- Lets a guard cage swing open while its pivot screw stays tight.
- The cage's side plate is aluminium, 12 mm thick, with a 12.2 mm hole.
- An M8 screw passes through the hole into a fixed bar, with a washer 16 mm across under its head. It is tightened to 8 kN.
- The plate must turn freely by hand through 85°, also after months of salt and sand.
- Load on the pivot: 555 N across its axis.
- 50 a year, two to a robot.

If the screw clamped the plate, the cage would not turn; if it were left loose, it would work out. A bush slightly longer than the plate is thick solves both. The screw clamps the bush to the bar, and the plate turns on the bush.

It is 12.6 mm long, which gives the 12 mm plate 0.6 mm of side play for grit. The outside is 12 mm, 0.2 mm under the hole, and the bore of 8.2 mm fits the screw closely. I turn it from 316 and face both ends.

The end face, inside a 0.3 mm chamfer, has 49 mm². At 8 kN that is 162 MPa, below the yield of about 205 MPa, so the screw must not be tightened further. Across the axis, 555 N on 12 × 12 mm is only 4 MPa.

CAD program (CadQuery, mm):

```python
"""Cage bush."""

import cadquery as cq

CAGE_T = 12
CAGE_BUSH_D = 12
CAGE_BUSH_BORE = 8.2
CAGE_PLAY = 0.3


def sleeve(bore, d, length, edge):
    return (
        cq.Workplane("XY")
        .circle(d / 2)
        .extrude(length)
        .faces("<Z or >Z")
        .edges()
        .chamfer(edge)
        .cut(cq.Workplane("XY").circle(bore / 2).extrude(length))
    )


result = sleeve(CAGE_BUSH_BORE, CAGE_BUSH_D, CAGE_T + 2 * CAGE_PLAY, 0.3)
```
